- Purpose: the fixed contact in a screw terminal. It takes current from a clamped wire to a circuit board.
- Datum: the screw's axis at the housing's mid-width. "Inward" runs along the wire; "down" runs across the width, to the housing's closed side.
- Screw: M3, its 2.4 mm tip presses on one face. The wire presses on the other, inside a moving cage with a window 3.15 mm wide.
- Clamp pocket: ends 2.6 mm either side. The inner wall continues to 4.2 mm and has a slot 1.55 mm high along the screw.
- Board: 1.0 mm thick, parallel to the housing's side, top face 0.6 mm down. Plated holes of 1.95 mm lie 7.7 and 13.2 mm inward.
- Housing walls: 2.4 mm up and down.
- Load: 1,800 N from an overtightened screw; 0.5 A steady, 2.5 kA surge (8/20 µs).
- Air up to 70 °C.
- 400,000 a year.

Because the board lies parallel to the housing's side, the pins can point sideways in the bar's own plane. The whole part is then one flat blank from 1.2 mm phosphor bronze strip, tinned, with no bends. That suits 400,000 a year.

The tongue is 2.9 mm wide, which passes the cage's window with 0.12 mm a side and gives 3.5 mm² of section. A screw tip of 2.4 mm diameter presses on it with 1,800 / 4.5 = 400 MPa at worst. Hard bronze takes that; copper would dent.

Two pins, 5.5 mm apart, keep the bar from turning on the board. Each measures 1.6 × 1.2 mm, a diagonal of 2.0 mm, so its corners bite in the 1.95 mm hole and hold the bar until it is soldered. They stand 0.6 mm out of the board's far side.

The pin roots are cut back 1.1 mm into the tail. Their 0.6 mm radii then end at the board's face, and the bar seats flat.

The part in build123d (millimetres):

```python
"""Current bar. The origin is on the screw's axis, at the housing's mid-width and the bar's mid-thickness.

-Y runs inward, -X runs down and Z runs along the screw.
"""

from build123d import *

WIDTH = 6.2
PLAY = 0.1
CLEAR = 0.3
MID = WIDTH / 2
BLOCK_U = -4.2
BAR_T, BAR_W, BAR_R, BAR_ROOT, TAIL_W = 1.2, 2.9, 0.6, -3.2, 4.4
PIN_W = 1.6
PIN_U = (-7.7, -13.2)
PIN_RELIEF = (1.5, 1.1)
CAGE_L = 5.0
POCKET_U = CAGE_L / 2 + PLAY
BOARD_T = 1.0
BOARD_Z = 1.5
BOARD_TOP = BOARD_Z + BOARD_T


def patch(points, radius=0.0):
    """A face with these corners, which looks up."""
    clockwise = sum((b[0] - a[0]) * (b[1] + a[1]) for a, b in zip(points, points[1:] + points[:1])) > 0
    with BuildSketch() as face:
        Polygon(*(points[::-1] if clockwise else points), align=None)
        if radius:
            fillet(face.vertices(), radius)
    return face.sketch


def bar_corners():
    """A tongue inside the cage, and a tail that stands on the board with two solder pins, relieved at their roots."""
    tongue, seat, tip, back, pin = BAR_W / 2, BOARD_TOP - MID, -TAIL_W / 2, TAIL_W / 2, PIN_W / 2
    flank = [(seat, pin + PIN_RELIEF[0]), (seat + PIN_RELIEF[1], pin), (tip, pin)]
    near, far = PIN_U
    return [(tongue, POCKET_U - CLEAR), (-tongue, POCKET_U - CLEAR), (-tongue, BAR_ROOT), (seat, BLOCK_U),
            *[(x, near + u) for x, u in flank], *[(x, near - u) for x, u in flank[::-1]], *[(x, far + u) for x, u in flank],
            (tip, far - pin), (back, far - pin), (back, BLOCK_U), (tongue, BAR_ROOT)]


with BuildPart() as bar:
    with BuildSketch():
        add(patch(bar_corners(), BAR_R))
    extrude(amount=BAR_T / 2, both=True)

result = bar.part
```
